This small part hangs a clamp's driven rod on its piston rod while leaving it free to shift 0.5 mm sideways. All lengths are from the piston rod's end face.

The piston rod is 16 mm across and has an M8 thread 13 mm deep. A bronze sleeve with an 11 mm bore, 10.5 mm long, is screwed tight into the driven rod's end. It surrounds your part just ahead of the piston rod's end face and needs 0.1 mm of end play. Beyond it is a 15 mm bore in the driven rod, with its floor 18.1 mm out. The only way in for a tool is an 8.5 mm hole through the driven rod, once everything is together. The pull reaches 739 N, two million times over. 24 pieces a year.

It is a headed stud: thread, neck, head. The neck is 10 mm across in the sleeve's 11 mm bore, and 10.6 mm long, which leaves the sleeve its 0.1 mm. The head is 14 mm in the 15 mm bore, so it has the same 0.5 mm of side play, and at 7 mm thick it ends 0.5 mm short of the floor.

The neck's shoulder is pulled tight against the piston rod, with 11 mm of shank in the 13 mm hole, 8.5 mm of it threaded. A 6 mm groove under the shoulder lets it seat. That is the thinnest section, and the pull puts 739/28 = 26 MPa on it. Tightening adds more, and the load repeats, so I choose 42CrMo4.

The tool comes through an 8.5 mm hole, so the head has a 5 mm hexagon socket, broached 3.5 mm deep over a drilled hole with room for chips. The rest is turned from bar, then blackened.

The part in OpenSCAD (millimetres):

```openscad
// Coupling stud. Tight in the piston rod, with locking compound. Its greased head pulls on the bronze sleeve and is free to shift on it.

$fn = 96;

LEAD_IN = 0.5;
DRILL_POINT = 140;
END_PLAY = 0.1;
STUD_D = 8;
STUD_L = 11;
RELIEF_D = 6;
RELIEF_W = 2.5;
STUD_NECK = 10;
STUD_HEAD = 14;
STUD_HEAD_T = 7;
STUD_KEY = 5;
STUD_KEY_DEPTH = 3.5;
NUT_L = 8;
COLLAR_T = 2.5;
STUD_NECK_L = NUT_L + COLLAR_T + END_PLAY;
eps = 0.01;

STUD_TOP = -STUD_NECK_L - STUD_HEAD_T;
STUD_PILOT_D = STUD_KEY + 0.2;
STUD_PILOT_DEPTH = STUD_KEY_DEPTH + 1.5;  // with room for the broach's chips

head = STUD_HEAD / 2;
neck = STUD_NECK / 2;
thread = STUD_D / 2;

// Blind hole upwards from z = 0, with the drill's point.
module drill(d, depth) {
    point = d / 2 / tan(DRILL_POINT / 2);
    rotate_extrude()
        polygon([[0, -eps], [d / 2, -eps], [d / 2, depth], [0, depth + point]]);
}

// Hexagonal socket upwards from z = 0; size is across flats.
module hex_socket(size, depth) {
    translate([0, 0, -eps])
        cylinder(r = size / 2 / cos(30), h = depth + eps, $fn = 6);
}

module stud() {
    difference() {
        rotate_extrude()
            polygon([
                [0, STUD_TOP], [head - LEAD_IN, STUD_TOP], [head, STUD_TOP + LEAD_IN],
                [head, -STUD_NECK_L], [neck, -STUD_NECK_L], [neck, 0],
                [RELIEF_D / 2, 0], [RELIEF_D / 2, RELIEF_W], [thread, RELIEF_W],
                [thread, STUD_L - 1], [thread - 1, STUD_L], [0, STUD_L]
            ]);
        translate([0, 0, STUD_TOP]) {
            drill(STUD_PILOT_D, STUD_PILOT_DEPTH);
            hex_socket(STUD_KEY, STUD_KEY_DEPTH);
        }
    }
}

stud();
```
